- Turns a piston's 7 mm stroke into equal radial moves of three gripper jaws.
- Datum: centre of the piston rod's end face, Z up.
- Rod: 16 mm, with a seat 12 mm across and 3.5 deep, flat 4.8 from the axis at 180°, corners R2. An M6 × 25 bolt from above, head 10 × 6 mm, needs 13 mm of thread below the seat.
- Jaws at 0/120/240°: T-grooves sloping 40° from the axis, inward as they rise. Outer face at R32.5 at Z 0; groove 10.4 wide and 4 deep, mouth 6 wide, lips 4 thick.
- Room: Z −1 to 25; the jaws' slots are 15 mm wide.
- It is lowered on to the jaws, and lifted off, from above with only its top in reach.
- Load: 2.1 kN along the axis, at worst all on one jaw. Greased sliding.
- Yearly need: 600.

If one jaw touches first, its key takes 2,100 / sin 40° = 3.3 kN square to the slope. A wedge 15 mm high gives 15 / cos 40° = 19.6 mm of key along the back faces, of which about 14 mm still meets full lips when the jaws are open. The key is 10 mm wide behind a 6 mm mouth, so 2 mm bears on each lip: 3,300 / (2 × 2 × 14) = 59 MPa. 

The keys slide under load each time the gripper closes on a part, so I use 16MnCr5, case-hardened and ground. The key has 0.04 mm of play in its groove, because slack here becomes lost motion at the jaw.

The underside has a boss 11.96 mm across and 3 mm deep, whose flat turns the arms to the jaws. Below the bolt head the hole is tapped M8 for 5 mm: an M6 bolt passes freely, and an M8 screw becomes the handle.

It is milled from flat bar, with the keys cut on an indexer.

The part in build123d (millimetres):

```python
"""Wedge."""

from math import cos, radians, sin
from build123d import *

TAP_DRILL = {4: 3.3, 5: 4.2, 6: 5.0, 8: 6.8}
JAW_ANGLES = (0, 120, 240)
SLOPE = 40  # from the axis
WEDGE_H, ARM_W, ARM_TIP, ARM_BLEND = 15, 10, 28, 16
KEY_R, KEY_T, KEY_NECK, KEY_PLAY, KEY_LEAD = 32.5, 4, 5, 0.04, 0.5
LIP_T, LIP_ROOM = 4, 0.4
BOSS_D, BOSS_H, BOSS_FLAT, BOSS_CORNER, BOSS_PLAY, BOSS_LEAD = 12, 3, 4.8, 2, 0.04, 0.6
BOLT_BORE_D = 11
BOLT_BORE_DEPTH = 6.5
PULLER, PULLER_THREAD = 8, 5  # the bolt's hole is tapped for a screw that lowers and lifts the wedge


def slope_plane(x, z):
    """Square to the wedge's slope, on the key's outer face: X across the arm, Y inward."""
    return Plane((x, 0, z), x_dir=(0, 1, 0), z_dir=(-sin(radians(SLOPE)), 0, cos(radians(SLOPE))))


def flatted(d, flat):
    """The outline of the wedge's boss and of its seat in the rod."""
    with BuildSketch(mode=Mode.PRIVATE) as sketch:
        Circle(d / 2)
        with Locations((-flat, 0)):
            Rectangle(d, d, align=(Align.MAX, Align.CENTER), mode=Mode.SUBTRACT)
        fillet(sketch.vertices().group_by(Axis.X)[0], BOSS_CORNER)
    return sketch.sketch


def arms():
    """The wedge in plan."""
    with BuildSketch(mode=Mode.PRIVATE) as sketch:
        with PolarLocations(ARM_TIP / 2, len(JAW_ANGLES)):
            Rectangle(ARM_TIP, ARM_W)
        fillet(sketch.vertices().sort_by_distance((0, 0))[:len(JAW_ANGLES)], ARM_BLEND)
    return sketch.sketch


plan, boss = arms(), flatted(BOSS_D - BOSS_PLAY, BOSS_FLAT - BOSS_PLAY / 2)
with BuildPart() as wedge:
    extrude(plan, WEDGE_H)
    chamfer(wedge.edges().group_by(Axis.Z)[0], KEY_LEAD)
    # Each arm ends in a sloping key, with a groove in each side for the jaw's lips
    for angle in JAW_ANGLES:
        with BuildSketch(Rot(Z=angle) * slope_plane(KEY_R, 0).location):
            with Locations((0, KEY_PLAY / 2)):
                Rectangle(2 * ARM_W, WEDGE_H, align=(Align.CENTER, Align.MAX))
            with Locations(*[(side * (KEY_NECK + ARM_W) / 2, KEY_T - KEY_PLAY / 2) for side in (-1, 1)]):
                Rectangle(ARM_W, LIP_T + LIP_ROOM, align=(Align.CENTER, Align.MIN))
        extrude(amount=KEY_R, both=True, mode=Mode.SUBTRACT)
    # A boss with a flat centres and clocks it on the rod
    extrude(boss, -BOSS_H)
    chamfer(wedge.edges().group_by(Axis.Z)[0], BOSS_LEAD)
    with Locations((0, 0, WEDGE_H)):
        CounterBoreHole(TAP_DRILL[PULLER] / 2, BOLT_BORE_D / 2, BOLT_BORE_DEPTH)
        Hole(PULLER / 2, BOLT_BORE_DEPTH + PULLER_THREAD)

result = wedge.part
```
